Design the joint between a drone's level hub plate and a 20 mm leg tube that slants outward by 19 degrees from the vertical. Taking the point where the leg's axis meets the plate's underside as datum, the plate has four 4.5 mm holes in an 18 mm square, centred 1 mm inward of it, for M4 screws that enter 7 mm from above, and the tube ends 15 mm down the axis. A hard landing pushes the leg up with 456 N and bends it at the joint, and flight can pull it down with 170 N; the leg must come out for repair, and 600 joints are needed a year.

The slant is put into this part, so the plate stays flat and the tube is cut square. A wedge 28 mm wide has its top face milled at 19 degrees on an angle plate; the rest is milled from 6061 bar.

Below the wedge is a socket 28 mm deep, bored to 20.04 mm with 2 mm of wall. The tube's end stands on the socket's floor, so landing loads press metal on metal and do not rely on the clamp. Only the 170 N pull does: one M3 screw, 21 mm from the floor, closes a sawn slit through a lug on the inward side. Loosened, it frees the leg. How much bending the socket and its screws bear is to be tested.

The four M4 holes are 9.8 mm deep with 8.4 mm of thread. At the wedge's thin side they still end about 2.5 mm short of the socket.

The part in build123d (millimetres):

```python
"""Leg socket. The origin is the tube's end on the leg's axis, 15 mm down that axis from the plate's underside; x runs down the leg, and z points outward, square to it."""

import math
from build123d import *

FIT = 0.04
CLEAR = {2.5: 2.9, 3: 3.4, 4: 4.5, 5: 5.5, 6: 6.6}  # clearance holes
PITCH = {2.5: 0.45, 3: 0.5, 4: 0.7, 5: 0.8, 6: 1.0}
LUG_W, LUG_DROP, LUG_FILLET = 12, 8, 5.5  # the lug ends LUG_DROP under the bore
PINCH_DROP, PINCH_SEAT, PINCH_SPOT = 4, 5.5, 6
SLIT_W = 1.5
SLIT_SAW = 30
SPLAY = 19
LEG_D = 20
SOCKET_L = 28
SOCKET_WALL = 2
SOCKET_PINCH = 21
WEDGE_T, WEDGE_W, WEDGE_SCREWS = 15, 28, [(s, y) for s in (-10, 8) for y in (-9, 9)]
MID = Align.CENTER
MAX = Align.MAX
UP = (0, 0, 1)
RIGHT = (1, 0, 0)
LEFT = (-1, 0, 0)
FRONT = (0, -1, 0)


def at(x, y, z, way=UP, x_way=None):
    """A place whose z points that way."""
    return Location(Plane(origin=(x, y, z), z_dir=way, x_dir=x_way))


def drilling(d, depth, places):
    """Flat-bottomed holes, each sunk against its place's z."""
    return [place * Solid.make_cylinder(d / 2, depth, Plane.XY.offset(-depth)) for place in places]


def tapping(d, grip, places):
    """Blind tapped holes for screws that go in so far: the thread runs on, and the tap drill further."""
    thread = grip + 2 * PITCH[d]
    return drilling(d, thread, places) + drilling(d - PITCH[d], thread + 2 * PITCH[d], places)


def revolved(points):
    """A turned body from (radius, z) corners."""
    with BuildPart() as body:
        with BuildSketch(Plane.XZ):
            Polygon(*points, align=None)
        revolve(axis=Axis.Z)
    return body.part


def clamp_outline(outer_r, bore):
    """A sleeve with its pinch lug underneath."""
    with BuildSketch() as outline:
        Circle(outer_r)
        Rectangle(LUG_W, bore / 2 + LUG_DROP, align=(MID, MAX))
        fillet([v for v in outline.vertices() if abs(abs(v.X) - LUG_W / 2) < 1e-6 and v.Y > -outer_r], LUG_FILLET)
    return outline.sketch


def pinch_places(bore, xs):
    return [at(x, -PINCH_SEAT, -bore / 2 - PINCH_DROP, FRONT) for x in xs]


def slit_z(bore):
    """The height of the slitting saw's centre."""
    return 1 - bore / 2 - SLIT_SAW / 2


def pinching(bore, xs, slit_from, slit_to):
    """What a clamp along x loses: the saw's slit, and for each M3 screw a spot face, a clearance hole and the thread."""
    places = pinch_places(bore, xs)
    with BuildPart() as slit:
        with BuildSketch(Plane.XZ):
            with Locations(((slit_from + slit_to) / 2, slit_z(bore))):
                SlotCenterToCenter(abs(slit_to - slit_from), SLIT_SAW)
        extrude(amount=SLIT_W / 2, both=True)
    return [slit.part, *drilling(PINCH_SPOT, 14, [p * Pos(0, 0, 14) for p in places]), *drilling(CLEAR[3], PINCH_SEAT, places), *drilling(3, 16, places)]


def bore_along_x(d, x0, x1, lead=0.0):
    """A bore from its mouth at x0 to x1, with a lead-in."""
    deep = abs(x1 - x0)
    mouth = [(d / 2 + lead, 0), (d / 2, -lead)] if lead else [(d / 2, 0)]
    return at(x0, 0, 0, RIGHT if x0 > x1 else LEFT) * revolved([(0, 0), *mouth, (d / 2, -deep), (0, -deep)])


def socket(bore, x):
    """A slit socket for a tube, standing on a face at x."""
    with BuildPart() as piece:
        extrude(Plane.YZ.offset(x) * clamp_outline(bore / 2 + SOCKET_WALL, bore), SOCKET_L)
        add(bore_along_x(bore + FIT, x + SOCKET_L, x, 0.4), mode=Mode.SUBTRACT)
        add(pinching(bore, [x + SOCKET_PINCH], x + SLIT_SAW / 2, x + 2 * SOCKET_L), mode=Mode.SUBTRACT)
    return piece.part


WEDGE_FACE = at(-WEDGE_T, 0, 0, (-math.cos(math.radians(SPLAY)), 0, math.sin(math.radians(SPLAY))), (math.sin(math.radians(SPLAY)), 0, math.cos(math.radians(SPLAY))))

slope, low, high = math.tan(math.radians(SPLAY)), -LEG_D / 2 - LUG_DROP - 0.5, LEG_D / 2 + SOCKET_WALL + 0.5
with BuildPart() as piece:
    with BuildSketch(Plane.XZ):
        Polygon((0, low), (0, high), (high * slope - WEDGE_T, high), (low * slope - WEDGE_T, low), align=None)
    extrude(amount=WEDGE_W / 2, both=True)
    add(tapping(4, 7, [WEDGE_FACE * Pos(s, y) for s, y in WEDGE_SCREWS]), mode=Mode.SUBTRACT)
    add(socket(LEG_D, 0))

result = piece.part
```
